This piece links a robot's wrist drive to its hand. Distances run along the arm from the drive's output face. On that face sits a round hub, 52 mm across and 10 mm high, with three M4 threads in its side, 120° apart and 5 mm from the face. The hand begins at 125 mm; its metal core has a flat end 26 mm across with three M4 threads on a 17 mm circle, 120° apart and in line with the hub's. The hand holds 2 kg, centred 50 mm further on. The joints can load the piece with 25 N m, in twist or in bending. A jacket sleeve slides over it, so no screw head may stand proud. It is used indoors, at 3,000 a year.

A tapered hollow shell suits both ends, and I cast it in A356 by the investment process. Only the hub's seat and the holes are machined.

The load is light. At the hand end the tube is 41 mm outside and 36 inside, and 25 N m of bending gives 9 MPa, so the 2.5 mm wall has ample strength.

At the drive end a collar, 61 mm across, surrounds the hub. With flats for the three screws it is 4 mm thick there, enough to sink their heads.

The hand's screws pass through a 4 mm end wall from inside. The open 48 mm bore lets a long driver reach them before the forearm goes onto its hub. Shallow seams run down both sides and round the cuff.

CAD program (build123d, mm):

```python
"""Forearm. Its origin is the drive's output face and z points back up the arm, so the hand begins at z = -125."""

from collections import namedtuple
from functools import cache
from build123d import *

X, Y, Z = Vector(1, 0, 0), Vector(0, 1, 0), Vector(0, 0, 1)
CUT = Mode.SUBTRACT
HERE = Location()


def facing(origin, z, y=None):
    """A place at origin whose z and y point the given ways."""
    z = Vector(z).normalized()
    y = Vector(y) if y is not None else Y if abs(z.Z) > 0.9 else Z
    return Plane(origin, x_dir=y.cross(z), z_dir=z).location


FOREARM_LENGTH = 125
LEAD_IN = 0.4
SEAM_WIDE, SEAM_DEEP = 1.6, 0.7
PITCH = {2: 0.4, 2.5: 0.45, 3: 0.5, 4: 0.7, 5: 0.8, 6: 1.0, 12: 1.0}
CLEAR = {2: 2.2, 2.5: 2.9, 3: 3.4, 4: 4.5, 5: 5.5, 6: 6.6}


def peg(place, d, z0, z1, d1=None):
    """A cylinder on the place's z from z0 to z1, or a cone that ends at diameter d1."""
    plane = Plane(place * Pos(0, 0, z0) * Rot(0 if z1 > z0 else 180, 0, 0))
    return Solid.make_cone(d / 2, d1 / 2, abs(z1 - z0), plane) if d1 else Solid.make_cylinder(d / 2, abs(z1 - z0), plane)


def block(x0, x1, y0, y1, z0, z1):
    return Solid.make_box(x1 - x0, y1 - y0, z1 - z0, Plane((x0, y0, z0)))


def outline(points, plane=Plane.XY):
    """A face through corners (u, v) or (u, v, radius)."""
    face = Face(Wire.make_polygon([p[:2] for p in points]))
    if face.normal_at().Z < 0:
        face = Face(Wire.make_polygon([p[:2] for p in points[::-1]]))
    for p in points:
        if len(p) > 2:
            face = face.fillet_2d(p[2], [face.vertices().sort_by_distance((*p[:2], 0))[0]])
    return plane * face


def across_x(x):
    """Sketch plane with u = y and v = z."""
    return Plane.YZ.offset(x)


def lathe_profile(points, place=HERE):
    """A half section through corners (diameter, z) or (diameter, z, chamfer)."""
    corners, ring = [], [Vector(p[0] / 2, p[1]) for p in points]
    for k, p in enumerate(points):
        near = (ring[k - 1], ring[(k + 1) % len(ring)])
        corners += [ring[k] + (q - ring[k]).normalized() * p[2] for q in near] if len(p) > 2 else [ring[k]]
    return place * outline([(c.X, c.Y) for c in corners], Plane.XZ)


def circle_of(place, count, d, first=0):
    return [place * Rot(0, 0, first + 360 * k / count) * Pos(d / 2, 0, 0) for k in range(count)]


def flipped(place, z=0):
    return place * Pos(0, 0, z) * Rot(0, 180, 0)


Cut = namedtuple("Cut", "kind place d top bottom")


def cutter(cut):
    kind, place, d, top, bottom = cut
    if kind == "seat":
        side = [(d + 2 * LEAD_IN, top), (d, top - LEAD_IN), (d, bottom)]
    elif kind == "ream":
        side = [(d + 2 * LEAD_IN, top), (d, top - LEAD_IN), (d, bottom), (d - 0.2, bottom), (d - 0.2, bottom - 0.6), (0.2, bottom - 0.48 - 0.3 * d)]
    elif kind == "tap":
        side = [(d, top), (d, bottom), (d - PITCH[d], bottom), (d - PITCH[d], bottom - 2 * PITCH[d])]
    elif kind == "sink":
        side = [(2 * d, top + 1), (2 * d, top), (d, top - d / 2), (d, bottom)]
    else:
        return peg(place, d, top, bottom)
    return place * Solid.revolve(lathe_profile([(0, side[0][1]), *side, (0, side[-1][1])]), 360, Axis.Z)


def machine(cuts):
    add([cutter(c) for c in cuts if c.kind == "seat"], mode=CUT)
    add([cutter(c) for c in cuts if c.kind not in ("seat", "face", "stud")], mode=CUT)


def make_ring(outside, bore, z0, z1):
    with BuildPart() as ring:
        revolve(lathe_profile([(bore, z0), (outside, z0), (outside, z1), (bore, z1)]))
    return ring.part


HUB_D, HUB_HIGH = 52, 10
ARM_OUT = facing((0, 0, 0), -Z)


def hub_screws(out, d):
    """Three radial screws whose heads lie on the diameter d."""
    return [out * Rot(0, 0, 90 + 120 * k) * facing((d / 2, 0, HUB_HIGH / 2), X) for k in range(3)]


def over_hub(d):
    return [Cut("seat", HERE, HUB_D, 0, -HUB_HIGH), *(Cut("sink", p, CLEAR[4], 0, (HUB_D - d) / 2 - 1) for p in hub_screws(ARM_OUT, d))]


COLLAR_D, COLLAR_HIGH, WRIST_D, WRIST_WALL, CUFF = 61, 13, 41, 4, 13
FOREARM_SCREWS_D = 60
FOREARM_TAPER = [(59, -16), (57, -45), (WRIST_D, -FOREARM_LENGTH)]
FOREARM_PROFILE = [
    (48, 0), (COLLAR_D, 0, 1), (COLLAR_D, -COLLAR_HIGH, 1), (56, -COLLAR_HIGH), (56, -15), *FOREARM_TAPER, (0, -FOREARM_LENGTH),
    (0, WRIST_WALL - FOREARM_LENGTH), (WRIST_D - 5, WRIST_WALL - FOREARM_LENGTH), (48, -62),
]
WRIST = Pos(0, 0, -FOREARM_LENGTH)
HAND_SCREWS = circle_of(HERE, 3, 17, 90)
FOREARM_CUTS = [*over_hub(FOREARM_SCREWS_D), *(Cut("drill", flipped(WRIST * p), CLEAR[4], 0, -WRIST_WALL - 0.5) for p in HAND_SCREWS)]


@cache
def forearm_casting():
    with BuildPart() as forearm:
        revolve(lathe_profile(FOREARM_PROFILE))
        add([p * block(-8, 8, -COLLAR_HIGH / 2, COLLAR_HIGH - 4, 0, 2) for p in hub_screws(ARM_OUT, FOREARM_SCREWS_D)], mode=CUT)  # flats on the collar
        for side in (1, -1):
            seam = [*((side * (d / 2 - SEAM_DEEP), z) for d, z in FOREARM_TAPER), (side * 32, -FOREARM_LENGTH), (side * 32, FOREARM_TAPER[0][1])]
            extrude(outline(seam, across_x(0)), SEAM_WIDE / 2, both=True, mode=CUT)
        add(WRIST * make_ring(COLLAR_D, WRIST_D + 1.8, CUFF, CUFF + SEAM_WIDE), mode=CUT)  # seam of the cuff
    return forearm.part


casting = forearm_casting()
cuts = FOREARM_CUTS

with BuildPart() as piece:
    add(casting)
    machine(cuts)

result = piece.part
```
